- Mounts a sloping fuse tube in the upright front wall of an oil-filled tank and seals round it.
- Datum: the wall's outer face, at the centre of the hole.
- Wall: 5 mm steel; hole 80.5 mm, with a flat 36.25 mm above the centre to fix the angular position.
- Stop ring, welded on the outer face: 102 mm inside, 116 mm outside, 4 mm high. A rubber gasket, 5 mm thick, lies inside it.
- Nut on the inner face: M80 × 2, 10 mm thick.
- Tube: glass-fibre, 40 mm outside, rising outward at 25°. Its axis crosses the hole's axis 7 mm in front of the datum. It is bonded in.
- Loads: 69 kPa from inside, and a 100 N pull along the tube.
- Hot oil and gas behind, damp air in front; 900 a year.

The bond to the tube decides the material. G10 laminate is glass and epoxy like the tube, so the two grow alike as the oil heats, and it insulates as well.

A head of 110 mm lands on the stop ring over a width of 4 mm. It comes up solid when the gasket is squeezed from 5 to 4 mm. The neck is threaded M80 × 2 and stands 11 mm inside the wall, 1 mm more than the nut. A flat milled at 36 mm matches the hole, so the tube can only point down into the oil.

The blank is turned and threaded, then set on an angle plate to mill the 40.1 mm bore at 25°. The bore drifts down toward the inner end, away from the flat, and leaves about 6 mm of wall there.

The bond is lightly loaded. Pressure on the tube adds 87 N to the pull, which over some 4,400 mm² makes about 0.04 MPa.

CAD program (build123d, mm):

```python
"""Bayonet flange. M80 x 2 neck through the wall, keyed by its flat; the tube is bonded into its sloping bore."""

from build123d import *

UNC_3_8, UNC_1_2 = 9.5, 12.7
NPT_1, NPT_1_4, G_1_2 = 33.4, 13.7, 20.96
INCH = 25.4
PITCH = {5: 0.8, 6: 1, 8: 1.25, 10: 1.5, 12: 1.75, 16: 2, UNC_3_8: INCH / 16, UNC_1_2: INCH / 13, NPT_1: INCH / 11.5, G_1_2: INCH / 14, NPT_1_4: INCH / 18}
PLATE_T = 5
SEAL_T = 4
BAYONET_X = -12
BAYONET_SLOPE = 25
TUBE_D = 40
NECK_D = 80
NECK_PITCH = 2
NECK_L = 11
BAYONET_FLANGE_D = 110
NECK_FLAT = 36
NECK_FLAT_END = 2
NECK_TIP = -PLATE_T - NECK_L
BAYONET_FLANGE_T = 12
FLANGE_BORE = TUBE_D + 0.1


def outline(corners, plane=Plane.XY):
    """A polygon of (u, v) or (u, v, corner radius)."""
    points = [c[:2] for c in corners]
    if sum(a[0] * b[1] - a[1] * b[0] for a, b in zip(points, points[1:] + points[:1])) < 0:
        points.reverse()
    with BuildSketch(plane) as sketch:
        Polygon(*points, align=None)
        for corner in corners:
            if len(corner) > 2 and corner[2]:
                fillet(sketch.vertices().sort_by_distance((*corner[:2], 0))[0], corner[2])
    return sketch.sketch


def half_section(points):
    """The outline of a round piece, as (radius, z) or (radius, z, corner radius)."""
    return outline(points, Plane.XZ)


def thread_tip(d, tip, way, pitch=None):
    """The chamfer that starts a male thread, whose tip points along way."""
    depth = round(0.7 * (pitch or PITCH[d]), 1)
    return [(d / 2, tip - way * depth), (d / 2 - depth, tip)]


r, top = BAYONET_FLANGE_D / 2, SEAL_T + BAYONET_FLANGE_T
with BuildPart() as flange:
    revolve(half_section([(0, top), (r - 3, top), (r, top - 3), (r, SEAL_T), (NECK_D / 2, SEAL_T), *thread_tip(NECK_D, NECK_TIP, -1, NECK_PITCH), (0, NECK_TIP)]))
    with Locations((0, NECK_FLAT, NECK_FLAT_END)):
        Box(NECK_D, NECK_D, NECK_D, align=(Align.CENTER, Align.MIN, Align.MAX), mode=Mode.SUBTRACT)
    with Locations(Pos(0, 0, -PLATE_T - BAYONET_X) * Rot(X=-BAYONET_SLOPE)):
        Hole(FLANGE_BORE / 2)

result = flange.part
```
